At each end of a mobile robot bench, one piece ties the end panel to the top. At one end it also anchors the arm. The same piece serves both ends. Positions: y from the middle, depth below the top's underside, inset from the panel's inner face.

- Top: M6 screws from above, inset 33, y = ±240.
- Arm's riser: M10 bolts from above with nuts 16 mm across flats, inset 33, y = ±95; each pulls up to 1.4 kN.
- Panel: M6 screws at (y, depth) ±150, 13; ±300, 13; ±300, 51; ±300, 89; ±255, 89.
- Push handle: M8 screws from inside, y = ±215, depth 49.
- The side rails' flanges begin at y = ±345.
- Needed: 400 a year, for a workshop floor.

Two faces at right angles with screws in both is a stock angle, so I saw it from S235, drill, tap and powder coat it, with the threads masked: the screws must run in freely, and through them the bench is bonded to earth. No bend or weld is needed.

The leg against the panel is 100 mm, which leaves 11 mm below the lowest screws. The flange under the top is 50 mm, leaving 17 mm beyond the M10 holes' centres and room for a socket on the nuts. At 680 mm long it stops 5 mm short of each side rail.

The wall is 6 mm. That gives M6 a full diameter of thread, so the panel and top go on from outside with nobody holding nuts. It also carries the arm: 1.4 kN × 27 mm from nut to leg, spread over about 70 mm of flange, is 38 N m on 420 mm³, or 90 MPa, even without help from the top. The M8 and M10 holes are plain.

The model, in FreeCAD:

```python
"""End angle. It ties the end panel to the top.

It is drawn where it stands at one end of the bench: z = 0 is the floor, and x = y = 0 the bench's middle.
The top's underside lies at z = 765 and the panel's inner face at x = 710.
"""

import FreeCAD as App
import Part
from FreeCAD import Vector

ARM_X = 582
CLEARANCE = {2.5: 2.9, 3: 3.4, 4: 4.5, 5: 5.5, 6: 6.6, 8: 9, 10: 11}
TOP = 10
TOP_Z = 775
FRAME_TOP = TOP_Z - TOP
PANEL_X = 713
PANEL = 3
ANGLE_BOLTS = [(side * y, z) for side in (-1, 1) for y, z in ((150, 752), (300, 752), (300, 714), (300, 676), (255, 676))]
SECTION_WALL = 6
MEMBER_SCREW_Y = 240
END_ANGLE = (50, 100, 680)  # flange, leg, length
HANDLE_Y = 215
HANDLE_Z = 716
RISER_BOLT = 95
ANGLE_SCREW_X = ARM_X + RISER_BOLT
X = Vector(1, 0, 0)
Z = Vector(0, 0, 1)
SIDES = (-1, 1)


def through(at, outward, d, wall):
    """A cutter for a hole through the wall whose outer face holds the point at."""
    return Part.makeCylinder(d / 2, wall + 2, Vector(*at) - outward * (wall + 1), outward)


def end_angle_holes():
    """Threaded holes are drawn at the thread's outer diameter."""
    back = PANEL_X - PANEL
    return [*(through((back, y, z), X, 6, SECTION_WALL) for y, z in ANGLE_BOLTS),
            *(through((back, side * HANDLE_Y, HANDLE_Z), X, CLEARANCE[8], SECTION_WALL) for side in SIDES),
            *(through((ANGLE_SCREW_X, side * MEMBER_SCREW_Y, FRAME_TOP), Z, 6, SECTION_WALL) for side in SIDES),
            *(through((ANGLE_SCREW_X, side * RISER_BOLT, FRAME_TOP), Z, CLEARANCE[10], SECTION_WALL) for side in SIDES)]


flange, leg, length = END_ANGLE
back, web, under = PANEL_X - PANEL, PANEL_X - PANEL - SECTION_WALL, FRAME_TOP - SECTION_WALL
points = [(back, FRAME_TOP), (back - flange, FRAME_TOP), (back - flange, under), (web, under),
          (web, FRAME_TOP - leg), (back, FRAME_TOP - leg)]
profile = Part.makePolygon([Vector(x, -length / 2, z) for x, z in points + points[:1]])
angle = Part.Face(profile).extrude(Vector(0, length, 0))

result = angle.cut(end_angle_holes())
Part.show(result)
```
